Design the outer sleeve that travels with the upper half of a telescoping strut and covers its lower tube. It weighs on the moving half, so keep it light. All depths run down from the shoulder of the collar above it.

The collar is 46 mm in diameter. Its spigot, 40.96 mm, goes 10 mm in and has three M2.5 threads at 4.5 mm, 120° apart. A loose liner, 40.8 mm outside and tapering to 39.8 mm at its foot, fills 10 to 63 mm. Under it come two pressed plastic rings of 40.08 mm: a switch flag from 63 to 69 mm and a guide bush from 69 to 78 mm. All three go in from the top, and the bush must not be pushed out below.

The lower tube, 34.92 mm, slides through. At the lowest stroke its foot comes up to 95 mm. Side load is below 10 N. 720 a year.

Everything enters from above, so the bore narrows downward in steps. It is 41 mm for the collar and liner, then 40 mm for the last 15 mm where the two rings press in. The rings slide freely until they reach their seat. Below that a 4 mm lip with a 35.6 mm mouth holds the bush and leaves 0.34 mm round the tube.

With so little load I choose 6061 aluminium, turned from tube. The outside is 46 mm, flush with the collar, which gives a 2.5 mm wall. At 82 mm long that wall weighs about 76 g, where steel would weigh about 220 g.

Three countersunk M2.5 screws fix it to the collar. Their heads sit 0.2 mm below the surface and leave 0.85 mm of wall under the cone. The lower end tapers to 39 mm, and the sleeve is nickel-plated. It ends 13 mm above the foot at full stroke.

The model, in build123d:

```python
"""Sleeve. Its lower end lies on z = 0 and z points up, so a depth below the collar's shoulder is 82 - z.

SLEEVE_AT and SLEEVE_SCREWS_AT are heights above the strut's lower yoke pin at mid-stroke; only their difference counts here.
"""

from build123d import *

CLEARANCE = {2: 2.2, 2.5: 2.7, 3: 3.2, 4: 4.3, 6: 6.6}
SUNK_HEAD_D = 5.6  # ISO 10642 M2.5
SEAM = 0.3  # chamfer on both sides of a strut's seams
RADIAL_ANGLES = (30, 150, 270)
SLEEVE_AT, SLEEVE_D, SLEEVE_L, SLEEVE_BORE, SLEEVE_NOSE_D, SLEEVE_NOSE_L, SLEEVE_MOUTH_D = 75, 46, 82, 41, 39, 5, 35.6
SLEEVE_LIP = 4
BUSH_SEAT_D = 40
BUSH_L = 9
FLAG_L = 6
SLEEVE_SCREWS_AT = 152.5
SLEEVE_SCREW_R = 22.8


def round_part(d, z0, z1, low=0.0, high=0.0):
    """A length of shaft with a chamfer at either end; negative chamfers suit a bore."""
    r = d / 2
    return ([(r - low, z0), (r, z0 + abs(low))] if low else [(r, z0)]) + ([(r, z1 - abs(high)), (r - high, z1)] if high else [(r, z1)])


SEAT_END = SLEEVE_LIP + BUSH_L + FLAG_L
SLEEVE_OUTSIDE = [(SLEEVE_NOSE_D / 2, 0)] + round_part(SLEEVE_D, SLEEVE_NOSE_L, SLEEVE_L, 0, SEAM)
SLEEVE_INSIDE = (round_part(SLEEVE_MOUTH_D, 0, SLEEVE_LIP, -SEAM) + round_part(BUSH_SEAT_D, SLEEVE_LIP, SEAT_END)
                 + round_part(SLEEVE_BORE, SEAT_END + 2, SLEEVE_L, 0, -SEAM))


def section(outside, inside=None):
    """Half the section of a turned piece."""
    inside = inside or [(0, outside[0][1]), (0, outside[-1][1])]
    with BuildSketch(Plane.XZ) as half:
        with BuildLine():
            Polyline(*dict.fromkeys(outside + inside[::-1]), close=True)
        make_face()
    return half.sketch


def sunk():
    """Seat and clearance hole of an M2.5 countersunk screw whose top lies at z = 0."""
    hole, head = CLEARANCE[2.5] / 2, SUNK_HEAD_D / 2
    with BuildPart() as seat:
        revolve(section([(hole, -4), (hole, hole - head), (head + 1, 1)]), Axis.Z)
    return seat.part


def radial(r, z, angles=RADIAL_ANGLES):
    """Places round the z axis whose own z points outward."""
    return [Rot(0, 0, angle) * Pos(r, 0, z) * Rot(0, 90, 0) for angle in angles]


with BuildPart() as sleeve:
    revolve(section(SLEEVE_OUTSIDE, SLEEVE_INSIDE), Axis.Z)
    with Locations(radial(SLEEVE_SCREW_R, SLEEVE_SCREWS_AT - SLEEVE_AT)):
        add(sunk(), mode=Mode.SUBTRACT)

result = sleeve.part
```
